Four of these hold a drone's plastic hull at its height above the frame, so we need 200 a year.

The frame's plate is 1.5 mm aluminium with a 3.4 mm hole at each place. The hull's roof is 1.4 mm plastic with a 3.4 mm hole directly above. From the plate's top face to the roof's underside is 59.6 mm. The roof is flat there over a strip 17 mm wide, with the hole 8 mm from its inner edge.

In a hard landing the hull and what hangs on it press on each support with about 100 N. The hull is taken off for repairs, so the joint must stand repeated opening from above. The support is inside, in dry air up to about 50 °C.

A plain round spacer is enough, turned from 6 mm 6061 bar to 59.6 mm long. Each end has an M3 thread, 8 mm deep in a 10.5 mm hole, so an M3x8 screw through the plate or the roof never bottoms.

Metal threads suit a joint that is opened again and again. At 6 mm the bar keeps 1.5 mm of wall round the thread. The section there is π/4 x (6² - 3²) = 21 mm², so 100 N gives about 5 MPa.

The ends are chamfered 0.3 mm to sit flat. Both ends are alike, so it can't be fitted upside down.

The model, in CadQuery:

```python
"""Hull pillar."""

import cadquery as cq

ARM_LEVEL = 218
M3 = 3
M3_CORE = 2.5
ROOT_H = 50
HULL_LEVEL = 168
HULL_H = 86
HULL_WALL = 1.4
HULL_TOP = HULL_LEVEL + HULL_H
LOWER_TOP = ARM_LEVEL - ROOT_H / 2
PILLAR_D, PILLAR_THREAD, PILLAR_DRILL = 6, 8, 10.5
HULL_PILLAR_L = HULL_TOP - HULL_WALL - LOWER_TOP

result = (
    cq.Workplane("XY")
    .circle(PILLAR_D / 2)
    .extrude(HULL_PILLAR_L)
    .edges("%CIRCLE")
    .chamfer(0.3)
    .faces(">Z")
    .workplane()
    .cboreHole(M3_CORE, M3, PILLAR_THREAD, depth=PILLAR_DRILL)
    .faces("<Z")
    .workplane()
    .cboreHole(M3_CORE, M3, PILLAR_THREAD, depth=PILLAR_DRILL)
)
```
